This panel closes the lower front of a small driverless van. Measure x rearward from the front axle, y from the middle and z from the road, in mm.

- It is held on two beams, 40 high, centred at z 250 and 470 and reaching to y ±373. Their front faces follow a 1,597 radius, foremost at x −521.
- A bumper (z 190 to 340, reaching to y ±452 at its foot) and a 440 × 140 number plate centred at z 428 lie on it, both bent to a 1,600 radius.
- Plate screws, 4.8 thick: y ±110, z 474. A cable passes at y 0, z 222, through a 22 hole in the bumper.
- The panel above starts at z 668. Glazing laps down in front to z 624; its back leans 8° rearward from x −479 at z 618, on a 1,400 bow.
- Side panels start at x −344 up to z 505, then slant to x −240 at z 664. They stand at y 520 by the sill and 535 above z 440.
- Seams are 4 wide.
- Sun, stones, hose washing.
- 1,000 a year.

The panel is about 1,070 wide and 474 high, too large for an injection mould to pay at 1,000 a year. I form it from 3 mm ASA on a single-sided tool and rout the edges and holes. ASA stands sunlight and is coloured through, so stone chips don't show.

Up to z 490 the front is upright on a 1,600 radius. Its back therefore lies on both beams, and bumper and plate lie flat on its face. Only the bumper's lowest tips, near y ±450, stand up to 2 mm off, as the flanks tuck in there; a thicker bead of adhesive must fill that. From z 490 to 610 a smooth shoulder leans back to the rake of the face, ending 0.5 mm behind the glazing's back so that the two don't touch.

The corners grow from 125 radius below to 190 at the top. They sweep round almost to the rear edge, which leaves no long parallel sides to grip the tool. The lower flanks tuck in by 15 to meet the side panels. Along the slanted edge the corners must grow late. If they grew with the shoulder, they would be 185 at z 590 already, and the edge would cut them short, 5 mm inside the side panels. So they reach only 143 there and 190 at z 664, which keeps the edge within 1 mm. The price is a slight crease at the seam with the panel above, whose corners stay at 190: about 11° at its sharpest. The slanted edge stands 4.8 from the side panels along x, which makes the seam 4 measured square across; 4 along x would leave only 3.3. Plate screws get 5.5 holes and the cable a 22 hole.

The model, in CadQuery:

```python
"""Apron."""

import math
import cadquery as cq

HALF = 535
SKIN, SEAM = 3, 4
SILL_Z = 190
WAIST_Z = 666
RAKE = 8
FACE_X = -479
FACE_Z = 618
NOSE_BOW = 1400
NOSE_CORNER = 190
APRON_X, APRON_BOW, APRON_CORNER, SHOULDER_Z, SHOULDER_TOP_Z = -524, 1600, 125, 490, 610
APRON_EDGE = [(-348, SILL_Z), (-348, 506.2), (-244.8, WAIST_Z - SEAM / 2)]  # a seam from the side panels, measured square across
TUCK, TUCK_Z, TUCK_TOP_Z = 15, 230, 440
PLATE_SCREW_Y = 110
PLATE_SCREW_Z = 474
EDGE_Z = 222
EDGE_HOLE = 22
CLEAR = 5.5


def sin(angle):
    return math.sin(math.radians(angle))


def cos(angle):
    return math.cos(math.radians(angle))


def tan(angle):
    return math.tan(math.radians(angle))


FORM_DRAFT = 3


def nose_x(z):
    return FACE_X + (z - FACE_Z) * tan(RAKE)


def on_apron(y, z, proud=0):
    facing = cq.Vector(-math.sqrt(APRON_BOW**2 - y**2) / APRON_BOW, y / APRON_BOW, 0)
    return cq.Vector(APRON_X + APRON_BOW, 0, z) + facing * (APRON_BOW + proud), facing


def half_width(z):
    """The lower body tucks in toward the sill in two arcs."""
    rise = (TUCK_TOP_Z - TUCK_Z) / 2
    radius = (rise**2 + (TUCK / 2) ** 2) / TUCK
    if z < TUCK_Z + rise:
        return HALF - TUCK + radius - math.sqrt(radius**2 - max(z - TUCK_Z, 0) ** 2)
    return HALF - radius + math.sqrt(radius**2 - max(TUCK_TOP_Z - z, 0) ** 2)


def plan(z, front, bow, corner, half, rear, inset=0, splay=0):
    """The body seen from above: a bowed front, round corners, and sides that may splay for draft."""
    front, bow, corner, half, rear = front + inset, bow - inset, corner - inset, half - inset, rear - inset
    angle = math.degrees(math.asin((half - corner) / (bow - corner)))
    cx, cy = front + bow - (bow - corner) * cos(angle), half - corner
    (x0, y0), (x1, y1), (x2, y2) = [
        (cx - corner * cos(a), cy + corner * sin(a)) for a in (angle, 45, 90 - splay)
    ]
    back_y = y2 + (rear - x2) * tan(splay)
    return (
        cq.Workplane("XY", origin=(0, 0, z))
        .moveTo(x0, -y0)
        .threePointArc((front, 0), (x0, y0))
        .threePointArc((x1, y1), (x2, y2))
        .lineTo(rear, back_y)
        .lineTo(rear, -back_y)
        .lineTo(x2, -y2)
        .threePointArc((x1, -y1), (x0, -y0))
        .close()
        .val()
    )


def apron_body(inset, low=SILL_Z - 20, high=WAIST_Z + 24):
    """The lower nose, from the sill over its shoulder to the rake of the face."""

    def blend(z):
        part = min(max((z - SHOULDER_Z) / (SHOULDER_TOP_Z - SHOULDER_Z), 0), 1)
        return part * part * (3 - 2 * part)

    def front(z):
        return APRON_X + (nose_x(z) + 0.5 - APRON_X) * blend(z)

    def corner(z):
        """Grows late, so that the slanted edge doesn't cut the corner short."""
        start, end = APRON_EDGE[1][1], APRON_EDGE[2][1]
        return APRON_CORNER + (NOSE_CORNER - APRON_CORNER) * (max(z - start, 0) / (end - start)) ** 2

    def row(z):
        lean = inset * (math.hypot(1, front(z + 0.5) - front(z - 0.5)) - 1)
        bow = APRON_BOW + (NOSE_BOW * cos(RAKE) - APRON_BOW) * blend(z)
        return plan(z, front(z) + lean, bow, corner(z), half_width(z), -200, inset=inset, splay=FORM_DRAFT)

    lower, upper = [
        cq.Solid.makeLoft([row(start + (end - start) * k / 10) for k in range(11)])
        for start, end in ((low, SHOULDER_Z), (SHOULDER_Z, high))
    ]
    return cq.Workplane(obj=lower).union(cq.Workplane(obj=upper))


APRON_HOLES = [(-PLATE_SCREW_Y, PLATE_SCREW_Z, CLEAR), (PLATE_SCREW_Y, PLATE_SCREW_Z, CLEAR), (0, EDGE_Z, EDGE_HOLE)]


def make_apron():
    side = (
        cq.Workplane("XZ")
        .polyline([(-600, SILL_Z), *APRON_EDGE, (-600, APRON_EDGE[-1][1])])
        .close()
        .extrude(600, both=True)
    )
    apron = apron_body(0).intersect(side).cut(apron_body(SKIN))
    for y, z, d in APRON_HOLES:
        mouth, facing = on_apron(y, z, 1)
        plane = cq.Plane(origin=mouth, xDir=(0, 0, 1), normal=facing * -1)
        apron = apron.cut(cq.Workplane(plane).circle(d / 2).extrude(2 * SKIN))
    return apron


result = make_apron()
```
